A push handle sits outside a robot's plastic skin, and the frame that has to carry it is inside. Design the piece that bridges the two, one at each end of the handle.

The handle's leg has a flat inner face, 22 mm high. Parallel to it, 48 mm further in, is the flat face of a frame block, 48 mm long and 16 high, centred on the leg's height. Two M6 screws run square from the leg into the block, 18 and 40 mm from the block face's front end. The skin crosses the space at about 35°, through an opening 18 mm high with corners rounded to 3 mm, and must carry none of the load. The opening's front edge is level with the block face's front end, 8 mm in from the leg; its rear edge lies 2.6 mm behind the face's rear end.

Somebody leaning on the handle puts 100 N down at each end, 189 mm behind the screws' middle. The part is in view and is wiped with disinfectant. We make 200 robots a year.

Leaning on the handle tries to turn it about the screws: 100 N at 189 mm is 19 N·m, or about 860 N at each of two screws 22 mm apart, and 910 N at the worse one with its half of the load. Friction under clamped faces can carry that, with M6 screws tightened to 8 kN and a friction of 0.15 giving 1200 N each. It only works if nothing soft lies in the joint.

So this is a solid block of 6061-T6, milled and painted, which bears on the leg with one face and on the frame block with the other, 48 mm apart; both faces are kept free of paint. The handle is painted too, so its leg must be masked where the wedge bears on it and under the screw heads. It passes through the skin's opening without touching it: at 16 mm high it has 1 mm free above and below, and the skin is never squeezed.

It is 48 mm long at the handle and 40 mm at the block, with one slanted side, the front one. The slant keeps it 1.3 mm clear of the opening's front edge, and just under 0.5 mm clear of the rounded corners there. Two 6.6 mm holes run right through for the screws. The upright edges are rounded to 1 mm.

The part in build123d (millimetres):

```python
"""Handle wedge.

x runs back along the leg, from 14 mm ahead of the block face's front end.
y runs inward from the middle of the leg, which is 12 mm thick; z = 0 is at half its height.
"""

from functools import cache
from build123d import *

HANDLE_Z = 1020
HANDLE_T = 12
HANDLE_SCREWS = (32, 54)
HANDLE_SEAT = 54
TOP_Z = 1006
PLATE_T = 6
OVER_TOP = TOP_Z + PLATE_T
CLEAR = {3: 3.4, 4: 4.5, 5: 5.5, 6: 6.6, 8: 9}


def looking(point, way, x=None):
    """+z points this way."""
    return Location(Plane(origin=point, x_dir=x, z_dir=way))


def blended(points):
    """A polygon through (x, y, radius) corners."""
    with BuildSketch() as outline:
        Polygon(*[p[:2] for p in points], align=None)
        for x, y, *radius in points:
            if any(radius):
                fillet(outline.vertices().sort_by_distance((x, y, 0))[0], radius[0])
    return outline.sketch if outline.faces()[0].normal_at().Z > 0 else Sketch([-outline.faces()[0]])


@cache
def make_handle_wedge():
    with BuildPart() as wedge:
        extrude(blended([(14, HANDLE_T / 2, 1), (62, HANDLE_T / 2, 1), (62, HANDLE_SEAT, 1), (22, HANDLE_SEAT, 1)]), HANDLE_Z - OVER_TOP, both=True)
        with Locations(*[looking((x, 0, 0), (0, -1, 0)) for x in HANDLE_SCREWS]):
            Hole(CLEAR[6] / 2, 70)
    return wedge.part


result = make_handle_wedge()
```
